- Under one M16 screw, it pulls a pinion against the shoulder of a motor shaft, so that friction carries the motor's 119 N·m peak and the key doesn't hammer.
- Clamp force: 45 kN, steady, with torque reversals.
- It lies in a round pocket in the pinion's end, 52 mm across and 26 deep. The pocket's floor has the 42 mm shaft bore in its middle, with a 12 mm keyway.
- The shaft ends 1 mm below that floor and has the M16 thread in its centre.
- The screw's head is 24 mm across and 16 high.
- Surroundings: gear oil.
- Needed: 150 a year.

All 45 kN passes from the screw's head, near the middle, to a narrow ring outside the 42 mm bore, so the washer bends like a small plate. At 50 mm across it fits the pocket with 1 mm all round and still overlaps the bore by 4 mm.

Across a diameter, the moment is 45 kN / π × 12.4 mm = 178 N·m. On a section 32.5 wide and 10 thick that is 330 MPa. At 6 mm it would be 910 MPa. With 10 mm, the screw's head ends level with the pinion.

The head presses on the rim of the 17.5 mm hole with about 245 MPa. Tempered 42CrMo4 takes both stresses; S355 would be close to yield. The washer is turned, drilled and parted off the bar, with 0.5 mm chamfers.

CAD program (build123d, mm):

```python
"""Pinion 1 washer."""

import math
from typing import NamedTuple
from build123d import *

METRIC = {3: (0.5, 3.4, 5.5, 6.5, 2.5), 4: (0.7, 4.5, 7, 8, 3), 5: (0.8, 5.5, 8.5, 10, 4), 6: (1, 6.6, 10, 11, 5), 8: (1.25, 9, 13, 15, 6),
          10: (1.5, 11, 16, 18, 8), 12: (1.75, 13.5, 18, 20, 10), 14: (2, 15.5, 21, 24, 12), 16: (2, 17.5, 24, 26, 14), 20: (2.5, 22, 30, 33, 17)}
SEAL_LEAD, SEAL_SLOPE = 5, 20  # the lead-in of a tube that a seal enters: length and degrees


class Motor(NamedTuple):
    square: float
    flange: float
    length: float
    cap: tuple  # encoder cap: diameter, length
    pilot: float
    circle: float
    screw: int
    shaft: tuple  # diameter, length
    key: tuple  # DIN 6885: width, top from the axis
    rotor: float
    centre: tuple  # the shaft's tapped centre hole, DIN 332: size, depth


MAIN_MOTOR = Motor(180, 20, 312, (112, 68), 114.3, 200, 12, (42, 79), (12, 24), 112, (16, 36))
WRIST_MOTOR = Motor(130, 14, 185, (86, 60), 110, 145, 8, (24, 55), (8, 15), 80, (8, 19))
END_WASHERS = {1: (50, 10), 5: (32, 7)}


class Turned(NamedTuple):
    """A round piece from start along z: (diameter, up to) steps outside and inside, with chamfered edges; flared: a tube that seals enter at both ends."""
    start: float
    outside: list
    inside: list = []
    edge: float = 1
    flared: bool = False

    def line(self, steps, way):
        points, z = [], self.start
        for k, (d, end) in enumerate(steps):
            for near, at, first in ((k - 1, z, True), (k + 1, end, False)):
                drop = (d - steps[near][0]) / 2 * way if 0 <= near < len(steps) else self.edge
                c = (drop if drop < 1.5 * self.edge else self.edge) if drop > 0 and d else 0
                corner = [(d / 2 - way * c, at), (d / 2, at + (c if first else -c))] if c else [(d / 2, at)]
                points += corner if first else corner[::-1]
            z = end
        return [p for k, p in enumerate(points) if not k or math.dist(p, points[k - 1]) > 1e-6]

    def outer(self):
        return self.line(self.outside, 1)

    def inner(self):
        if self.flared:
            (d, end), flare = self.inside[0], SEAL_LEAD * math.tan(math.radians(SEAL_SLOPE))
            return [(d / 2 + flare, self.start), (d / 2, self.start + SEAL_LEAD), (d / 2, end - SEAL_LEAD), (d / 2 + flare, end)]
        return self.line(self.inside or [(0, self.outside[-1][1])], -1)


def turn(shape):
    """Revolves a round piece's half section in the part being built."""
    with BuildSketch(Plane.XZ) as half:
        Polygon(*shape.outer(), *shape.inner()[::-1], align=None)
    revolve(half.sketch, Axis.Z)


def end_washer(axis):
    (d, thick), motor = END_WASHERS[axis], MAIN_MOTOR if axis == 1 else WRIST_MOTOR
    return Turned(0, [(d, thick)], [(METRIC[motor.centre[0]][1], thick)], 0.5)


axis = 1

with BuildPart() as washer:
    turn(end_washer(axis))

result = washer.part
```
